A winch pawl is held both in and out by one spring, whose line of pull crosses the pawl's pivot as the pawl swings. The spring cannot run through the pivot, so a link must lead its pull round it.

Origin: the pin in the pawl, with x along the pull. The pin's shoulder is 5 mm across and leaves 1.9 mm between the pawl's face and a 7 mm head. The pivot carries a 12 mm spacer at the link's level. Seen from the link, the spacer's centre lies 11.5 mm from the pin and moves from 35° on the +y side to 19° on the −y side.

The spring has 1.2 mm wire, is 7.8 mm across and hooks on at x 48.75. Its axis there must lie 2 mm below the pawl's face, because a wall stands 4.5 mm above that face. The pawl's nose sweeps under the link out to x 39.6. Pull: up to 45 N. Outdoors, 50,000 a year.

The spacer sweeps across the straight line from pin to spring, so the link goes round it on the −y side. Its middle runs about 16.4 mm off the line of pull. With the link 6.5 mm wide, the spacer passes about 1 mm from it at the nearest, beside the eye.

The offset bends the link in its own plane. 45 N × 16.4 mm on a 1.5 × 6.5 mm section gives 70 MPa, which mild steel S235 bears easily. It is pierced, notched and bent in a progressive die and zinc plated.

At 1.5 mm thick it has 0.4 mm of play under the pin's head. The eye is 9 mm across with a 5.2 mm hole.

Left flat, the link would hold the spring's coils against the wall. Two 45° bends drop its tail by 3 mm. They start at x 39.1, 0.5 mm inside the reach of the pawl's nose. By x 39.6 the link's underside has dropped less than 0.1 mm, and in the middle of its play the link lies 0.2 mm above the pawl, so it clears the nose by about 0.1 mm. Down on the pawl, at the bottom of its play, it would touch the nose by just under 0.1 mm. LINK_KNEE must therefore go from 40 to 41, which starts the bends at x 40.1, past the nose's reach. The tail's 2.5 mm hole is centred at x 47.5, so the spring's wire bears on its far edge at 48.75.

CAD program (FreeCAD, mm):

```python
"""Spring link."""

import math
import FreeCAD as App
import Part
from FreeCAD import Vector

LINK_T = 1.5
LINK_W = 6.5
LINK_EYE = 9
LINK_HOLE = 5.2
LINK_PATH = [(0, 0, 0), (2.5, -16.5, 8), (15.5, -16.3, 8), (24.5, -4, 15), (36.5, 0, 12), (47.5, 0, 0)]  # x, y, radius
LINK_KNEE, LINK_DROP, LINK_ANGLE, LINK_R, LINK_TAIL_HOLE = 40, 3, 45, 1.5, 2.5


def rounded(corners):
    """Straights through (x, y, radius) corners, each blended by its radius."""
    points = [Vector(x, y, 0) for x, y, _ in corners]
    edges = []
    last = points[0]
    for i in range(1, len(corners) - 1):
        before = (points[i] - points[i - 1]).normalize()
        after = (points[i + 1] - points[i]).normalize()
        radius = corners[i][2]
        half = before.getAngle(after) / 2
        setback = radius * math.tan(half)
        start = points[i] - before * setback
        end = points[i] + after * setback
        middle = points[i] + (after - before).normalize() * (radius / math.cos(half) - radius)
        edges.append(Part.LineSegment(last, start).toShape())
        edges.append(Part.Arc(start, middle, end).toShape())
        last = end
    edges.append(Part.LineSegment(last, points[-1]).toShape())
    return Part.Wire(edges)


def band(corners, width, height):
    """A band of the given width along the corners, reaching height to both sides of XY."""
    outline = rounded(corners).makeOffset2D(width / 2)
    return Part.Face(outline).translated(Vector(0, 0, -height)).extrude(Vector(0, 0, 2 * height))


def joggle(start, knee, end, rise, angle, radius, thick, depth):
    """Strip with two opposite bends in side view; knee is where its middle line turns."""
    run, mid = abs(rise) / math.tan(math.radians(angle)), thick / 2
    bend = radius + mid
    corners = [(start, mid, 0), (knee, mid, bend), (knee + run, rise + mid, bend), (end, rise + mid, 0)]
    return band(corners, thick, depth).rotated(Vector(0, 0, 0), Vector(1, 0, 0), 90)


def link_plan(height):
    """A bow that leads the spring's pull round the pawl's pivot."""
    tail_x, tail_y, _ = LINK_PATH[-1]
    eye = Part.makeCylinder(LINK_EYE / 2, 2 * height, Vector(0, 0, -height))
    hole = Part.makeCylinder(LINK_HOLE / 2, 2 * height, Vector(0, 0, -height))
    tail_hole = Part.makeCylinder(LINK_TAIL_HOLE / 2, 2 * height, Vector(tail_x, tail_y, -height))
    return band(LINK_PATH, LINK_W, height).fuse(eye).cut(hole).cut(tail_hole)


link = joggle(
    -LINK_EYE, LINK_KNEE, LINK_PATH[-1][0] + LINK_W, -LINK_DROP, LINK_ANGLE, LINK_R, LINK_T, 25
).common(link_plan(2 * LINK_DROP))

result = link.removeSplitter()
Part.show(result)
```
